Along each side of a vineyard tractor's frame, four cross tubes stick out and carry a deck, on one side an engine too. Their free ends need tying together, and the deck's edge needs support between them.

- The tubes are 100 wide, 50 high, wall 4, and end in one vertical plane. Measured along the machine from the second tube, their middles lie at -605, 0, 560 and 740 mm.
- The 5 mm deck lies on the tubes' tops. On one side of the machine it runs past their ends; on the other it stops flush with them.
- Fuel tank and bumps put up to 1.3 kN on the edge, at worst midway in the 560 mm gap.
- The tubes must not trap water. Their inner ends are open. Mud and rain reach everything.
- All neighbours are weldable steel. The frame is painted afterwards.
- 50 a year, the same part for both sides.

A flat strip on edge does this: it's stiff in the direction of the load and needs no fold. I laser-cut it from 5 mm S355 and weld it across the tube ends.

It is 50 high, like the tubes, so the deck can pass over it. Where the deck stops flush with the tubes, it ends just where the strip begins and doesn't rest on it. There a fillet weld between the deck's edge and the strip's top carries the load. With 1.3 kN in the middle of the 560 gap, taken as simply supported, the moment is 182 N m. The section has 5 x 50² / 6 = 2,083 mm³, which gives 87 MPa.

The lower edge is 1,480 long and passes the outer tubes by 15 and 20 mm, which leaves room for the welds. The ends slope out to 1,600 at the top.

A window of 84 x 32 opens each tube's end, so water runs out. The last 5 mm leave by the tube's open inner end. It is smaller than the tube's 92 x 42 bore, so the strip still covers the whole wall where it is welded. The strip is symmetrical through its thickness and fits either side.

The part in CadQuery (millimetres):

```python
"""Sill. y runs along the machine from the second tube's middle, z up from the ground; the tubes' tops lie at z = 900."""

import cadquery as cq

OUTRIGGER = (100, 50, 4)
RAIL_Z = 900
OUTRIGGER_YS = (-605, 0, 560, 740)
SILL_T = 5
SILL_PROFILE = [(-730, RAIL_Z), (-670, RAIL_Z - OUTRIGGER[1]), (810, RAIL_Z - OUTRIGGER[1]), (870, RAIL_Z)]

windows = (
    cq.Workplane("YZ")
    .pushPoints([(y, RAIL_Z - 25) for y in OUTRIGGER_YS])
    .rect(84, 32)
    .extrude(SILL_T)
    .edges("|X")
    .fillet(4)
)

result = cq.Workplane("YZ").polyline(SILL_PROFILE).close().extrude(SILL_T).cut(windows)
```
